On a pallet stacker, each mast upright is a steel channel welded onto a foot, and the leg that carries the load runs rearward from that foot. The leg lies inboard of the channel, so its thrust comes up at the tip of the channel's rear flange. That flange needs help at its root.

- Datum: the lower rear edge of the flange, where it meets the foot's flat top.
- The flange is 40 mm wide and 12 mm thick. Its rear face is free upward for more than 300 mm.
- The foot's top reaches 18 mm behind the flange and ends there in an upright face, which is ground after welding.
- Half the payload, 6.9 kN, acts 785 mm behind the channel's centreline, so the root sees 5.4 kN m. The rear flange is pressed.
- 400,000 load cycles, indoors, painted.
- 600 a year.

The channel's flange centres are 88 mm apart, so 5.4 kN m puts about 61 kN into the rear flange if the channel works alone. On 40 × 12 mm that averages 127 MPa, and more at the tip where the thrust arrives. A bar behind the flange is the simplest extra section.

I take S355 flat bar, 30 × 18 mm. It adds 540 mm² to the flange's 480, so the average falls by more than half. At 30 mm wide it leaves 5 mm of flange on each side for a fillet weld. At 18 mm thick it ends flush with the foot's rear face, and the joint can be ground smooth.

The lower end is mitred at 45°, rising to the rear. That opens a groove for a full weld to the foot, with no unwelded gap left under the bar to start a crack. The length of 180 mm gives the side welds room to pass the force into the flange. The bar needs only two saw cuts.

Its square upper end is the weak spot: at the blunt end of so thick a bar, 400,000 cycles allow the flange only about 85 MPa (fatigue class 50). But the channel doesn't work alone there. The cabinet's 8 mm side wall is welded along its front flange, and the 8 mm bulkhead to that wall. If I count only the nearest 45 mm of wall and 60 mm of bulkhead, the second moment of area rises from 2.3 to 5.1 million mm⁴, and the flange's rear face lies 71 mm from the neutral axis. So 5.4 kN m puts about 75 MPa into that face, and the square end holds.

The part in FreeCAD (millimetres):

```python
"""Mast stiffener. Shares the leg's thrust with the channel's rear flange. Its mitred end is welded full to the foot and ground flush"""

import FreeCAD as App
import Part
from FreeCAD import Vector

STIFFENER_W, STIFFENER_T, STIFFENER_L = 30, 18, 180  # behind an outer channel's root, flush with the mast foot's rear face

points = [(0, 0), (0, STIFFENER_L), (-STIFFENER_T, STIFFENER_L), (-STIFFENER_T, STIFFENER_T)]
profile = Part.makePolygon([Vector(x, -STIFFENER_W / 2, z) for x, z in [*points, points[0]]])
stiffener = Part.Face(profile).extrude(Vector(0, STIFFENER_W, 0))

result = stiffener
Part.show(result)
```
